- Job: hold the end of a water pipe in the side plate of a robot's monitor carrier.
- Datum: the pipe's axis, which is level, and the plate's inner face.
- Pipe: stainless, 88.9 mm outside; it ends 10 mm deep in an 89.3 mm hole in the 12 mm plate.
- Two M8 × 20 screws come through the plate from outside, 31 mm to either side of the axis and 112 mm above it. A round cover, 170 mm across, takes the place nearer the pipe.
- Load: a hose branching off the pipe pushes forward with 6.2 kN at 16 bar. The rim of the plate's hole takes this; the part keeps the pipe from drawing out of it or turning.
- Environment: always wet, inside a painted steel carrier.
- Needed: 60 a year.

Because the hole's rim carries the hose's thrust, this can be a plain tab: a ring round the pipe that grows upward to the two screws. The cover keeps those screws far out, so the plate is 116 mm wide and reaches from 58 mm below the axis to 135 mm above it.

The pipe is stainless, so the collar is 304 as well and can be welded to it. The bore is 89.3 mm, which leaves 0.2 mm all round to slide it along the pipe before welding. Some 13 mm of metal stay beside and below the bore.

An M8 × 20 screw has 8 mm left after the 12 mm plate, and so I make the collar 8 mm thick: it uses all of the thread and nothing sticks out behind. A laser cuts outline and holes in one go, and the two holes are then tapped. Large corner radii follow the pipe at the foot.

The model, in CadQuery:

```python
"""Pipe collar. The pipe's axis is y, and z is up; y = 0 is the middle of the collar's thickness, 4 mm inward of the plate's inner face."""

import cadquery as cq

WELD_GAP = 0.4  # on the diameter, where a tube or boss is set into a hole
DN80 = 88.9
COLLAR_SCREWS = [(-31, 112), (31, 112)]

collar = (
    cq.Workplane("XZ")
    .center(0, (135 - 58) / 2)
    .rect(2 * 58, 135 + 58)
    .extrude(4, both=True)
    .edges("|Y and <Z")
    .fillet(50)
    .edges("|Y and >Z")
    .fillet(30)
)

bore = cq.Workplane("XZ").circle((DN80 + WELD_GAP) / 2).extrude(4, both=True)
screw_holes = cq.Workplane("XZ").pushPoints(COLLAR_SCREWS).circle(8 / 2).extrude(4, both=True)

result = collar.cut(bore).cut(screw_holes)
```
